- Keeps a slide stainer's waste tank from tipping out when the user lets go of it half drawn.
- Datum in mm: x rearward from the machine's front, y left from its middle, z up from the bench.
- Tank: flat top at z 87, y −84 to 126, back edge at x 202 when home. It slides forward on a floor that ends at x 45, and must slide back in without catching.
- It must be held until 130 mm out. Full, it weighs 15 N; its centre is then 68 ahead of the floor's edge and its back edge 27 behind: 15 × 68/27 = 38 N upward.
- Shelf above: underside z 115, holes for M3 at (72,0) and (178,0), skirts with inner faces at x 52 and 190.
- The nearest hoses, 3.2 across, run below the shelf at z 96: one at y −24 to −22, one slantwise from (198,4) to (126,101).
- Drips of methanol and water are possible.
- Quantity: 1,000 a year.

The tank pushes up, so the part only has to fill the height between tank and shelf. An angle of 2 mm 5052 aluminium, laser cut and bent once, does this. Its flange lies under the shelf, and the 38 N presses it on. The push comes up through the web at y −10, 3 mm outside the flange's flat, which starts at y −7 past the bend. The two M3 screws at y 0, in pressed-in nuts, therefore also keep the flange from rolling off the shelf: 38 × 3/7 = 16 N, which even one of them holds easily.

The web hangs down to z 88, 1 mm above the tank. At 130 mm out the tank can therefore tilt only about 1/27, or 2°, before it is held. The web is at y −11 to −9, about 10 mm from the nearer hose.

Its length of 130 mm, from x 56 to 186, leaves 4 mm to each skirt. The lower front corner is cut off by 6 mm, so a tilted tank is led back underneath. The straight edge starts at x 62. With the tank 130 mm out, its back edge is at x 72 and still has 10 mm of hold.

CAD program (build123d, mm):

```python
"""Tank keeper. Holds the back of a part-drawn tank down."""

from math import radians, tan
from build123d import *

DRAFT = 1
T = 2
SHELF = 117
CLINCH_HOLE = {3: 4.2, 4: 5.4}
DUCT_SCREWS = (72, 178)
TANK_TOP = 85
KEEPER_Y, KEEPER_Z, KEEPER_SCREWS = -10, TANK_TOP + T + 1, [(x, 0) for x in DUCT_SCREWS]
SUB = Mode.SUBTRACT


def at_x(x):
    return Plane.YZ.offset(x)


def at_z(z):
    return Plane.XY.offset(z)


def lean(height, angle=DRAFT):
    return height * tan(radians(angle))


def turned(outline, bore=0):
    with BuildPart() as p:
        with BuildSketch(Plane.XZ):
            Polygon((bore / 2, outline[0][1]), *outline, (bore / 2, outline[-1][1]), align=None)
        revolve(axis=Axis.Z)
    return p.part


def pegs(plane, points, d, height, taper=0, mode=Mode.ADD):
    """Feature: round bosses that stand on the plane and narrow by taper."""
    peg = turned([(d / 2, 0), (d / 2 - lean(abs(height), taper), height)])
    add([plane * Pos(*point) * peg for point in points], mode=mode)


def holes(plane, points, d, depth, taper=0):
    pegs(plane, points, d, depth, taper, SUB)


def folded(plane, path, width, t=T, radius=None):
    """A strip of sheet along the middle line path, bent at an inside radius of one thickness."""
    points, inside = [Vector(point) for point in path], radius or t
    normals = [Vector(0, 0, 1).cross(b - a).normalized() for a, b in zip(points, points[1:])]
    mitres = [(a + b) * t / 2 / (1 + a.dot(b)) for a, b in zip(normals[:1] + normals, normals + normals[-1:])]
    right, left = [[point + mitre * side for point, mitre in zip(points, mitres)] for side in (-1, 1)]
    with BuildPart() as p:
        with BuildSketch(plane) as s:
            Polygon(*right, *left[::-1], align=None)
            for a, b, *bend in zip(normals, normals[1:], left[1:], right[1:]):
                for corner, r in zip(bend if a.cross(b).Z > 0 else bend[::-1], (inside, inside + t)):
                    fillet(s.vertices().sort_by_distance(corner)[0], r)
        extrude(amount=width, dir=plane.z_dir)
    return p.part


with BuildPart() as p:
    add(folded(at_x(56), [(6, SHELF - 1.5 * T), (KEEPER_Y, SHELF - 1.5 * T), (KEEPER_Y, KEEPER_Z)], 130))
    chamfer(p.edges().filter_by(Axis.Y).group_by(Axis.Z)[0].sort_by(Axis.X)[0], 6)
    holes(at_z(SHELF - T), KEEPER_SCREWS, CLINCH_HOLE[3], -T)

result = p.part
```
